This part keeps fingers and falling dirt off the ball screw of a linear axis while a carriage runs beneath it. Heights are from the module's underside, x from its motor end. It rests at height 66 mm on a block 60 mm wide at x = 76 to 88, and on one 75 mm wide at x = 685 to 699. M3 threads wait there at x = 83.5 and 692, 16 mm either side of the centreline. A 2 mm end plate closes x = 0 to 2. The carriage's shoulders pass at heights up to 60 mm, and its pads rise 50 mm either side of the centreline to carry an arm whose underside is at 78 mm. For service the cover must come off with the arm in place. Nothing loads it but its own weight. Fifty a year.

Between its two supports the cover spans 597 mm, and must neither touch the carriage below nor the arm above. A 6063-T6 extrusion gives a stiff section at full length, sawn to 697 mm and drilled with four holes.

The top is 2 mm thick, with a solid rim 10 mm wide and 7 mm deep along each edge. The rims hang down to 61 mm, and 1 mm remains over the carriage's shoulders. Between each rim and the body's side wall, 57 mm from the centreline, a slit 9 mm wide stays open for the carriage: dirt can fall straight in there, but has to turn under the rim to reach the screw. Fingers are not surely kept off: from the rim's edge to the wall's top, at 55 mm, the slit is 11 mm clear, for which ISO 13857 asks 100 mm to the danger, and the screw lies 47 mm away. A wider cover would foul the pads, so the axis may run only behind the line's guard fence, whose door switch cuts the drives. The rims also stiffen the cover: it sags about 0.2 mm under its own weight. At 96 mm wide it leaves 2 mm to each pad. The rims are 76 mm apart inside and guide the cover along the 75 mm block. With the screws out it slides off over the tail, its top at 68 mm passing under the arm.

The part in CadQuery (millimetres):

```python
"""X cover."""

import cadquery as cq

CLEARANCE = {3: 3.4, 4: 4.5, 5: 5.5, 6: 6.6, 8: 9}
SHEET = 2
COVER_T = 2

# large axis
height, tail, nose = 68, 14, 55
cover_w, cover_lip, cover_edge = 96, 10, 61
cover_screw_y, block_cover_x = 16, 7.5
block, overtravel, bumper_long = 76, 10, 20

# X axis: its lengths follow from the stroke, from the carriage and from where the motor's flange lies
stroke, flange, back = 410, 76, 8
end_room = overtravel + bumper_long
home = flange + block + end_room + back
end = home + stroke + nose + end_room


def mirrored(half):
    """A closed outline from its right half."""
    return [*half, *((-u, v) for u, v in reversed(half) if u)]


side, top, line = cover_w / 2, height, cover_w / 2 - 10
profile = mirrored([
    (side - cover_lip, top - COVER_T),
    (side - cover_lip, cover_edge),
    (side, cover_edge),
    (side, top - 1.5),
    (side - 1.5, top),
    (line + 1, top),
    (line, top - 0.4),
    (line - 1, top),
])
cover_spots = [(x, y) for x in (flange + block_cover_x, end + tail / 2) for y in (-cover_screw_y, cover_screw_y)]

cover = (
    cq.Workplane("YZ")
    .workplane(offset=SHEET)
    .polyline(profile)
    .close()
    .extrude(end + tail - SHEET)
    .copyWorkplane(cq.Workplane("XY", origin=(0, 0, top)))
    .pushPoints(cover_spots)
    .hole(CLEARANCE[3], COVER_T)
)

result = cover
```
